A pump motor is cooled by a fan on its shaft, turning at 2,900 rpm. We need the guard that covers this fan and sends its air forward along the housing's fins. The fan draws from the rear and throws the air outward.

Measure along the shaft from the plane of two radial M5 threads, rearward positive.

- Seat: three lugs on the motor's end shield, turned to 218.8 mm diameter, from −10 to +8 mm. Two lie 30° above horizontal and have the threads. The third is at the bottom and has none.
- Fins: tips within 216 mm diameter, ending at −13 mm. Some channels between them are wider than 12 mm; ribs on the end shield, right behind the fins, bar these to a finger.
- Fan: 172 mm across, from 40 to 78 mm. The shaft ends at 74 mm.
- Room: up to 150 mm, set by the pump's overall length.

No opening may let a 12 mm test finger reach the fan, and people will touch the guard with bare hands. It works in damp pump rooms at up to 40 °C. Plan for 3,000 a year.

Air must get in freely where a finger can't. The cowl is a cup drawn in two stages from 1 mm DC01 steel sheet, then trimmed and pierced. Powder coating keeps rust off in damp rooms.

Its 219 mm bore leaves 0.2 mm on diameter over the lugs, so they centre it. Two 5.5 mm holes take the screws, and the bottom lug only locates. The mouth reaches 21 mm ahead of the screws and so covers the fin tips by 8 mm. That leads the air into the fin channels before it can escape sideways.

The cup is 116 mm long and steps from 221 to 214 mm outside. Inside, 16 mm stays free behind the fan and at least 20 mm round it.

The end has 136 square openings of 8 mm at 11 mm pitch, about 86 cm² in all. Across their rounded corners they measure 10.5 mm, so a 12 mm finger stays out. At the open mouth, the fins and the end shield's ribs stop it. The openings are pierced from outside, which leaves the burrs facing the fan and the rolled edges facing the hand. Trimming leaves the edge of the mouth sharp, and a hand meets it too. So it is broken by 0.3 mm, inside and outside, before the cowl is coated.

The part in CadQuery (millimetres):

```python
"""Fan cowl. A drawn cup with a step; its mouth lies on x = 0."""

import math
import cadquery as cq

LUG_ANGLES = (30, 150, 270)
COWL_X, COWL_STEP_X, COWL_R, COWL_SHEET = (333, 449), (394, 403), (110.5, 107), 1
COWL_SCREW_X, COWL_SCREWS = 354, LUG_ANGLES[:2]  # the bottom lug only centres the cowl
EDGE_BREAK = 0.3  # on the mouth's trimmed edge, which a hand meets
GRILLE_HOLE, GRILLE_PITCH, GRILLE_R = 8, 11, 76
CLEARANCE = {4: 4.5, 5: 5.5, 6: 6.6, 8: 9, 10: 11}


def polar(radius, angle):
    """(y, z) of a place about the shaft."""
    return -radius * math.cos(math.radians(angle)), radius * math.sin(math.radians(angle))


def outline(points):
    """A face through corners (u, v) or (u, v, corner radius)."""
    sketch = cq.Sketch().polygon([p[:2] for p in points[::-1] + points[-1:]])
    for p in points:
        if len(p) > 2:
            corner = cq.selectors.NearestToPointSelector((p[0], p[1], 0))
            sketch = sketch.reset().vertices(corner).fillet(p[2])
    return sketch.reset()


def rod(at, along, diameter, length):
    return cq.Workplane(cq.Plane(origin=at, normal=along)).circle(diameter / 2).extrude(length)


def grille_places():
    """Middles of the square openings in the cowl's end"""
    steps = [(k + 0.5) * GRILLE_PITCH for k in range(-7, 7)]
    return [(u, v) for u in steps for v in steps if 20 < math.hypot(u, v) < GRILLE_R]


def cowl_profile(inset):
    """Corners of the cowl's outside, or of a face that far inside it, from the mouth to the middle of its end."""
    step, end = [x - COWL_X[0] - 0.2 * inset for x in COWL_STEP_X], COWL_X[1] - COWL_X[0] - inset
    wide, narrow = [r - inset for r in COWL_R]
    return [(0, wide), (step[0], wide, 8 - inset), (step[1], narrow, 7 + inset), (end, narrow, 10 - inset), (end, 0)]


def cup(inset):
    profile = outline([(0, 0), *cowl_profile(inset)])
    return cq.Workplane("XY").placeSketch(profile).revolve(360, (0, 0, 0), (1, 0, 0))


cowl = cup(0).cut(cup(COWL_SHEET))
cowl = cowl.faces("<X").edges().chamfer(EDGE_BREAK)
for a in COWL_SCREWS:
    cowl = cowl.cut(rod((COWL_SCREW_X - COWL_X[0], *polar(COWL_R[1], a)), (0, *polar(1, a)), CLEARANCE[5], 6))

punches = (
    cq.Workplane("YZ", origin=(COWL_X[1] - COWL_X[0] - 2, 0, 0))
    .pushPoints(grille_places())
    .rect(GRILLE_HOLE, GRILLE_HOLE)
    .extrude(4)
    .edges("|X")
    .fillet(1)
)

result = cowl.cut(punches)
```
